Ahead of the fine filter in a robot's dust bin we want a coarse mesh that catches fluff. Your part holds that mesh flat.

It stands upright in a slot of the bin, which is moulded in clear ABS. The slot is 77.1 mm wide at the rim and 76.3 at the foot, and 45.4 high. Between the filter's face and the slot's front lips there are 2.9 mm at the tightest place, for frame and mesh together. The lips cover about 3.5 mm at each side. The mesh is nylon, 0.2 mm thick, and goes on the side toward the filter. It has to stay put when the bin is shaken out.

Air passes at 8 l/s from the dust side. If the mesh clogs, the full 2,500 Pa act across it. The bin is rinsed now and then. Quantity: 100,000 a year.

What counts is open area with enough bars to hold a limp mesh. I divide a plate of 76 x 45.4 mm into eight panes of 15.4 x 17.6, four across and two high. They open about 2,160 mm², so 8 l/s pass at 3.7 m/s.

The bars are 1.6 mm wide at the mesh's face and the plate is 2.4 thick, which with the mesh makes 2.6 and fits the slot. Clogged, an upright bar carries a strip 17 mm wide, 17 x 45.4 mm² x 2,500 Pa = 1.9 N; that bends it with about 7 MPa. The top border carries half of the whole load across the slot, at about 10 MPa. Both are little for ABS.

The border is 4.8 mm wide at the sides, more than the lips cover, and 4.3 at top and foot. It gives a broad flat face to weld the mesh to, since the air pulls it away from the frame. For the same reason the mesh is welded to the bars too; otherwise they would carry none of its load. ABS matches the bin, so one glue grips both and the frame stays in when the dirt is tipped out. A flat plate with rounded panes needs just a simple two-part injection mould. Square walls would drag in that mould, so its edge and the panes' walls have 1 degree of draft: edge and bars narrow by 0.04 mm a side from the mesh's face to the other.

CAD program (CadQuery, mm):

```python
"""Mesh frame, drawn lying flat: x runs across the slot, y runs up it, and the mesh goes on the face at z = 0."""

import cadquery as cq

BELLY_Z = 10
FLOOR_T = 3
FLOOR_Z = BELLY_Z + FLOOR_T
BIN_T = 1.6
BIN_RIM = 60
MESH_T = 2.6
SLOT_W = 76
DRAFT = 1  # degrees, on the edge and the panes' walls

BIN_FLOOR = FLOOR_Z + BIN_T
MESH_H = BIN_RIM - BIN_FLOOR

width, height = (SLOT_W - 8) / 4, (MESH_H - 7) / 2
panes = (
    cq.Sketch()
    .rarray(width, height, 4, 2)
    .rect(width - 1.6, height - 1.6)
    .reset()
    .vertices()
    .fillet(1)
)

# Edge and bars have their full width at the mesh's face and narrow toward the other
thickness = MESH_T - 0.2
edge = cq.Sketch().rect(SLOT_W, MESH_H).vertices().fillet(1)
frame = cq.Workplane("XY").placeSketch(edge).extrude(thickness, taper=DRAFT)
frame = frame.cut(cq.Workplane("XY").placeSketch(panes).extrude(thickness, taper=-DRAFT))

result = frame
```
